- Centres a gripper's plate on a robot's tool flange, so that a gripper goes back to the same place after a change. Screws carry the load; the ring bears it only while they are loose.
- Datum: the joint face between plate and flange.
- Plate, on one side: aluminium, 20 mm thick, with a through bore of 100 mm. The ring stays in the plate for good.
- Flange, on the other side: 125 mm H7 bore, 24 mm deep, with a 1 mm chamfer at its mouth. Screw heads stand in it on a 98 mm circle and come within 12 mm of the joint face.
- The load may reach 500 kg.
- Needed: 600 a year.

The ring has two diameters, one for each neighbour. On the flange's side it is 124.97 mm, a close sliding fit in the H7 bore, and 8 mm high, which leaves 4 mm over the screw heads. The chamfers of ring and bore leave 6 mm of contact. If 500 kg hangs on it for a moment, the pressure is about 4,905 / (125 × 6) = 6.5 MPa.

On the plate's side it is 100.06 mm over 16 mm, pressed into the 100 mm bore. Aluminium grows more than steel when it warms, and 0.06 mm of press lasts for a rise of about 50 K. The step between the diameters rests on the plate's face and sets the height.

Repeated changes would soon wear an aluminium ring, so I use C45. It is turned from tube, with a bore of 80 mm, in two chuckings, and blackened. Chamfers of 1 mm lead it into both bores.

The part in FreeCAD (millimetres):

```python
"""Centring ring."""

import FreeCAD as App
import Part
from FreeCAD import Vector


def stepped(steps, start=0, bore=0, edge=0.5):
    """Half section of a shaft or ring from its steps (diameter, end), with both ends chamfered."""
    points, z = [], start
    for d, end in steps:
        points += [(d / 2, z), (d / 2, end)]
        z = end
    first, last = points[0][0], points[-1][0]
    inside = [(bore / 2 + edge, z), (bore / 2, z - edge), (bore / 2, start + edge), (bore / 2 + edge, start)] if bore else [(0, z), (0, start)]
    return [(first - edge, start), (first, start + edge), *points[1:-1], (last, z - edge), (last - edge, z), *inside]


def turned(profile):
    """Revolves a half section (radius, z) about z."""
    corners = [Vector(r, 0, z) for r, z in profile]
    face = Part.Face(Part.makePolygon(corners + corners[:1]))
    return face.revolve(Vector(0, 0, 0), Vector(0, 0, 1), 360)


PILOT_PLAY = 0.03  # of the ring in the flange's H7 bore
TOOL_PILOT = 125
PLATE_REGISTER = 100
CENTRING_RING = stepped([(PLATE_REGISTER + 0.06, 0), (TOOL_PILOT - PILOT_PLAY, 8)], -16, 80, 1)  # from the plate into the flange's bore

result = turned(CENTRING_RING)
Part.show(result)
```
